A light contact arm in a vacuum gauge needs a spring that turns it toward its contact and also carries its current, up to 1 A. The arm turns through 265° about its staff. Over all of that the torque must stay between 0.01 and 0.045 N mm, since more would disturb the reading. The inner end joins a brass collet on the staff, 3 mm in diameter and 1.6 mm long; the outer end joins a brass tab 3 mm wide, whose face lies 6.6 mm from the staff's axis. Both joints are soldered. It must not touch itself in use, and the air is dry. Make 20,000 a year.

Low torque over most of a turn calls for a long, thin ribbon, and 1 A calls for a good conductor. Beryllium copper of the conductor grade is both springy and conductive.

The ribbon is 0.05 x 1 mm, coiled in 8.5 turns from the collet out to 6.6 mm, about 212 mm long. Its rate is E b t³ / 12 L = 132,000 × 1 × 0.05³ / (12 × 212) = 0.0065 N mm/rad. Wound one full turn at rest, it gives 0.041 N mm, and 0.011 N mm after running down by 265°. Resistance is about 0.15 ohm, so 1 A makes 0.15 W.

The first half turn hugs the collet for soldering and the next steps clear of the solder. The coils then lie 0.45 mm apart, face to face, and a straight 1.5 mm tail lies against the tab. The 1 mm width fits within the collet's length.

The model, in OpenSCAD:

```openscad
// Min spiral.

$fn = 240;

RUNNING = 0.04;
COLLET_D = 3;
SPIRAL_T = 0.05;
CONTACT_SPIRAL_W = 1;
SPIRAL_START = 2.35;
SPIRAL_STEP = 0.25;
SPIRAL_HALF_TURNS = 17;
SPIRAL_TAIL = 1.5;
ANCHOR_R = 6.6;

collet_r = (COLLET_D + SPIRAL_T + RUNNING) / 2;
SPIRAL_CROSSINGS = concat(
    [collet_r, collet_r],
    [for (n = [0 : SPIRAL_HALF_TURNS - 3]) SPIRAL_START + SPIRAL_STEP * n],
    [ANCHOR_R - SPIRAL_T / 2]
);
SPIRAL_RADII = [for (k = [0 : SPIRAL_HALF_TURNS - 1])
    (SPIRAL_CROSSINGS[k] + SPIRAL_CROSSINGS[k + 1]) / 2];
width = CONTACT_SPIRAL_W;

// One side of the strip, d outward from its centre line: half turns whose
// centres alternate about the origin, then the straight tail.
function side(d) = let (steps = $fn / 2, end_x = -(SPIRAL_CROSSINGS[SPIRAL_HALF_TURNS] + d)) concat(
    [for (k = [0 : SPIRAL_HALF_TURNS - 1])
        let (
            s = k % 2 == 0 ? 1 : -1,
            cx = s * (SPIRAL_CROSSINGS[k] - SPIRAL_CROSSINGS[k + 1]) / 2,
            r = SPIRAL_RADII[k] + d
        )
        for (i = [0 : steps - 1])
            let (a = 180 * i / steps)
            [cx + s * r * cos(a), s * r * sin(a)]],
    [[end_x, 0], [end_x, -SPIRAL_TAIL]]
);

function reversed(v) = [for (i = [len(v) - 1 : -1 : 0]) v[i]];

module spring() {
    linear_extrude(height = width, center = true)
        polygon(concat(side(SPIRAL_T / 2), reversed(side(-SPIRAL_T / 2))));
}

spring();
```
